- Side wall of a bench glue dispenser's base, z 20 to 130 and 570 mm deep. A gantry column stands against its outside. One piece must serve left and right.
- Datum: y back from the lower front face, z up from the bench.
- Front profile: its end runs (0, 61), (−18.6, 87.6), (42, 130), corner radii 4, 8 and 6. M4 threads at (6, 59), (−9, 86), (44, 123).
- Bed edge: M5 threads at z 124, y 80, 210, 330, 450, 537.
- Cross members: M5 at z 31.5, y 65 and 537.
- Column: M6 threads at y 494 and 556, z 54 and 104.
- Two 5 mm pins pass from bed to column at y 490 and 560, z 124, and must not touch the wall.
- Pendant holder, right side only: M5 at y 402 and 424, z 46.
- Cable bush, 18 mm across under a 20 mm head, at (540, 80), left side only.
- Column load: 150 N down; 190 N sideways at z 435 in a crash.
- Mains: 220 V leads run inside the base, close to the left wall. The cross members are earthed.
- 1,200 a year.

Everything this wall meets lies flat against it, so a flat plate is enough: 5 mm S235, laser-cut with all its holes in one pass and powder-coated.

The coating insulates, and with a full coat nothing would earth the wall, so a mains lead that came loose against it could make it live. Before the wall is coated, a spot 12 mm across is therefore masked round the hole at y 537, z 31.5. It is masked on both faces, because the outer face on the left is the inner one on the right. The head of the M5 screw, 9.5 mm across, sits on bare steel and ties the wall to the earthed cross member. The column hides the spot.

The sideways load sets the column's joint. 190 N acting 356 mm above the middle of the bolts is 68 N m. Over bolt rows 50 mm apart that is 1,350 N, or about 680 N on each M6 screw, well within its strength.

The pins locate the column from the bed, so the plate needs no reamed holes. Pin holes of 5.5 mm would leave 0.25 mm all round, but the wall's M5 screws have the same play in theirs, so the wall could settle until it touched the pins. The two pin holes are therefore 6.5 mm. That leaves 0.75 mm all round, three times the screws' play.

All holes go straight through without countersinks, so the same plate fits both sides. The pendant holder's two holes simply stay empty on the left, and the bush's hole on the right. The front edge follows the profile's section with the same radii, and the rear corners have 1 mm.

The model, in build123d:

```python
"""Cheek: the side wall, drawn lying flat. Its x is the brief's y, its y is the brief's z, and its z runs through the plate toward the machine's right."""

import math
from build123d import *

LEFT = (-1, 0, 0)
RIGHT = (1, 0, 0)
FRONT = (0, -1, 0)
BACK = (0, 1, 0)
UNDER = (Align.CENTER, Align.CENTER, Align.MAX)


def frame(origin, x, z):
    return Plane(origin, x_dir=x, z_dir=z).location


def facing(way, points):
    """Places on a face, each with its z axis pointing out of that face."""
    return [Plane(point, z_dir=way).location for point in points]


def grid(way, xs, ys, zs):
    return facing(way, [(x, y, z) for x in xs for y in ys for z in zs])


def pair(half, middle=0):
    return middle - half, middle + half


def sunk(places, depth):
    return [place * Pos(0, 0, -depth) for place in places]


def on(base, places):
    return [base * place for place in places]


def within(base, places):
    return on(base.inverse(), places)


CLEARANCE = {3: 3.4, 4: 4.5, 5: 5.5, 6: 6.6}  # ISO 273, medium
COUNTERBORE = {3: 6, 4: 8, 5: 10}
COUNTERSINK = 2.24  # ISO 10642, times the thread
SHEET = 1.5  # all folded pieces; also their inner bend radius
BASE_W, BASE_D, FOOT_H, DECK = 550, 570, 20, 130
CHEEK_T, SKIN_T = 5, 1
BED_T = 10
INNER_W = BASE_W - 2 * CHEEK_T
BED_Z = DECK - SKIN_T - BED_T
TRAY_TOP = FOOT_H + SHEET
SLOPE = 35
SLOPE_TOP = 42
UNDERCUT_Z = 61
NOSE_R = 8
RISE = math.tan(math.radians(SLOPE))
NOSE_Y = -RISE * (DECK - RISE * SLOPE_TOP - UNDERCUT_Z) / (1 + RISE**2)  # the undercut stands square to the slope
NOSE = [(0, UNDERCUT_Z, 4), (NOSE_Y, DECK - RISE * (SLOPE_TOP - NOSE_Y), NOSE_R), (SLOPE_TOP, DECK, 6)]
NOSE_PORTS = [(6, 59), (-9, 86), (44, 123)]
MEMBER = 20
MEMBER_Y = (65, 537)
BED_SCREW_Y = (80, 210, 330, 450, MEMBER_Y[1])
CHEEKS = [frame((x, 0, 0), BACK, RIGHT) for x in (-BASE_W / 2, INNER_W / 2)]


def bed_screws(side):
    return grid((side, 0, 0), [side * BASE_W / 2], BED_SCREW_Y, [BED_Z + BED_T / 2])


def member_screws(side):
    return grid((side, 0, 0), [side * BASE_W / 2], MEMBER_Y, [TRAY_TOP + MEMBER / 2])


def nose_screws(side):
    return facing((side, 0, 0), [(side * BASE_W / 2, y, z) for y, z in NOSE_PORTS])


COLUMN_D = 90
COLUMN_Y = BASE_D - COLUMN_D
GANTRY_DOWEL_Y = pair(35, COLUMN_Y + COLUMN_D / 2)
GANTRY_DOWEL_ROOM = 6.5  # the 5 mm pins stay clear of the wall, however it settles on its screws
WAY_D = 18
LOW_WAY = (540, 80)


def column_bolts(side):
    return grid((-side, 0, 0), [side * INNER_W / 2], (COLUMN_Y + 14, COLUMN_Y + 76), (54, 104))


def gantry_dowels(side):
    return grid((side, 0, 0), [side * INNER_W / 2], GANTRY_DOWEL_Y, [BED_Z + BED_T / 2])


PENDANT_T = 26
PENDANT = frame((327, 400, 22), RIGHT, FRONT)  # origin: the middle of the lower edge of its face
CRADLE = Pos(PENDANT.position) * Pos(0, PENDANT_T / 2, 0)
CRADLE_SCREWS = grid(LEFT, [INNER_W / 2], pair(11, CRADLE.position.Y), [46])


def outline(points, mode=Mode.ADD):
    """A closed outline through (x, y) or (x, y, corner radius)."""
    if sum(a[0] * b[1] - a[1] * b[0] for a, b in zip(points, [*points[1:], points[0]])) < 0:
        points = points[::-1]
    face = Face(Wire.make_polygon([point[:2] for point in points]))
    for x, y, radius in (point for point in points if len(point) == 3):
        face = face.fillet_2d(radius, [face.vertices().sort_by_distance((x, y, 0))[0]])
    add(face, mode=mode)


def holes(places, d, depth):
    with Locations(*places):
        Cylinder(d / 2, depth, align=UNDER, mode=Mode.SUBTRACT)


def countersinks(places, d, mouth):
    with Locations(*places):
        Cone(d / 2, mouth / 2, (mouth - d) / 2, align=UNDER, mode=Mode.SUBTRACT)


def clearance(places, m, depth, counterbore=0, countersunk=False):
    holes(places, CLEARANCE[m], depth)
    if counterbore:
        holes(places, COUNTERBORE[m], counterbore)
    if countersunk:
        countersinks(places, CLEARANCE[m], COUNTERSINK * m)


with BuildPart() as cheek:
    with BuildSketch():
        outline([(0, FOOT_H, 1), *NOSE, (BASE_D, DECK, 1), (BASE_D, FOOT_H, 1)])
        with Locations(LOW_WAY):
            Circle(WAY_D / 2 + 0.5, mode=Mode.SUBTRACT)
    extrude(amount=CHEEK_T)
    clearance(within(CHEEKS[1], bed_screws(1) + member_screws(1) + CRADLE_SCREWS), 5, CHEEK_T)  # the rear member screw earths the wall: mask 12 across round its hole, on both faces
    holes(within(CHEEKS[1], sunk(gantry_dowels(1), -CHEEK_T)), GANTRY_DOWEL_ROOM, CHEEK_T)
    clearance(within(CHEEKS[1], nose_screws(1)), 4, CHEEK_T)
    clearance(within(CHEEKS[1], column_bolts(1)), 6, CHEEK_T)

result = cheek.part
```
